A folding finger, 8 mm thick, hooks behind a tote and turns 90 degrees on this shaft. From the finger's middle, bronze bushes of 8 mm bore start 5.15 mm to each side and are 8 mm long. A small servo on the same axis drives one end by a flat tang, 2 mm thick, with 1 N m and 2 at peak, and its gears must see nothing but torque. The finger has an 8 mm bore and an M4 set screw square to its length. A tote may pull with 150 N parallel to the shaft, up to 132 mm from it. We need 400 a year, and fitters replace them on site.

The pull runs along the shaft but far beside it, so it bends: 150 x 132 = 19.8 N m. The two bushes share that, which leaves 9.9 N m in the shaft and 200 MPa at 8 mm. That asks for C45, turned from bar.

The diameter is 7.97 mm, so it runs freely in the bushes. The length is 28.3, which ends 1 mm beyond each of them. It slides out endwise for repair.

A milled flat, 0.5 mm deep, takes the set screw. It lies square to the finger's length, on the neutral side of the bending, and costs almost no strength.

The driven end has a slot 2.1 mm wide, +0.05/0, and 4 deep. The tang can slide freely along it but has only its play across it, and across is the way that the pull tips the shaft: about 0.02 mm at the end, within the 0.03 mm of clearance in the bushes. A slot of 2 mm, as wide as the tang, would leave no play, and the servo's gears would take that push. At 2.1 mm the centred tang has at least 0.05 mm on each side, and only torque reaches the servo. The servo is screwed to the side of the plate that also carries the bushes. Its screws have more room than that in their holes, but only along the plate, so fitters swing the finger through its 90 degrees before they tighten them, which centres the tang for the folded finger. Behind a tote the tang's play points at the plate, and there the screws give no room. The servo's axis and the bushes' must therefore stand equally high on the plate within 0.03 mm, which is the 0.05 less the 0.02 of tipping. Fitters measure both before assembly, and shim the lower one.

CAD program (build123d, mm):

```python
"""Finger shaft. Along z about the finger's middle, with a flat for the set screw and a slot for the servo's tang. The slot is 2.1 mm wide, +0.05/0, so that the tang gives torque only."""

import math
from build123d import *

INNER_Z = (764, 900)
FINGER_Z = 800
FINGER_T = 8
FINGER_SHAFT = 8
THRUST_WASHER = (14, 1)
TANG = (2, 4)
TANG_PLAY = 0.1  # the slot is wider than the tang by this, as the tote's pull tips the shaft across it


def contour(corners, inset=0.0):
    """A face inside corners (u, v) or (u, v, radius), its outline moved inward by inset."""
    spots = [Vector(c[0], c[1]) for c in corners]
    radii = [c[2] if len(c) > 2 else 0 for c in corners]
    if sum(a.cross(b).Z for a, b in zip(spots, spots[1:] + spots[:1])) < 0:
        spots, radii = spots[::-1], radii[::-1]
    edges, ends = [], []
    for before, spot, after, radius in zip(spots[-1:] + spots, spots, spots[1:] + spots[:1], radii):
        come, go = (spot - before).normalized(), (after - spot).normalized()
        turn = math.atan2(come.cross(go).Z, come.dot(go))
        inward = Vector(-(come + go).Y, (come + go).X).normalized()
        spot += inward * inset / math.cos(turn / 2)
        radius = max(radius - math.copysign(1, turn) * inset, 0) if radius else 0
        leg = radius * math.tan(abs(turn) / 2)
        ends.append((spot - come * leg, spot + go * leg))
        if radius:
            crown = spot + inward * math.copysign(radius / math.cos(turn / 2) - radius, turn)
            edges.append(Edge.make_three_point_arc(ends[-1][0], crown, ends[-1][1]))
    edges += [Edge.make_line(a[1], b[0]) for a, b in zip(ends, ends[1:] + ends[:1]) if (a[1] - b[0]).length > 1e-6]
    face = Face(Wire(edges))
    return face if face.normal_at().Z > 0 else -face


def box(x0, x1, y0, y1, z0, z1, mode=Mode.ADD):
    with Locations(((x0 + x1) / 2, (y0 + y1) / 2, (z0 + z1) / 2)):
        Box(abs(x1 - x0), abs(y1 - y0), abs(z1 - z0), mode=mode)


def lathe(profile, mode=Mode.ADD):
    """Revolves corners (radius, z) about z."""
    revolve(Plane.XZ * contour(profile), Axis.Z, mode=mode)


def rod(radius, z0, z1, edge=0.5, bore=0):
    """The corners of a chamfered rod or ring."""
    return [(bore, z0), (radius - edge, z0), (radius, z0 + edge), (radius, z1 - edge), (radius - edge, z1), (bore, z1)]


KEEPER = dict(half=7, tail=-382, cheek=8, gap=FINGER_T + 2 * THRUST_WASHER[1] + 0.3, low=INNER_Z[0] + 2, shelf=FINGER_Z - 13, top=FINGER_Z + 12)
FINGER_SHAFT_END, FINGER_FLAT = KEEPER["gap"] / 2 + KEEPER["cheek"] + 1, (FINGER_SHAFT / 2 - 0.5, 6)

end, (flat, wide) = FINGER_SHAFT_END, FINGER_FLAT
with BuildPart() as shaft:
    lathe(rod((FINGER_SHAFT - 0.03) / 2, -end, end))
    box(flat, FINGER_SHAFT, -5, 5, -wide / 2, wide / 2, Mode.SUBTRACT)
    box(-5, 5, -(TANG[0] + TANG_PLAY) / 2, (TANG[0] + TANG_PLAY) / 2, end - TANG[1], end, Mode.SUBTRACT)

result = shaft.part
```
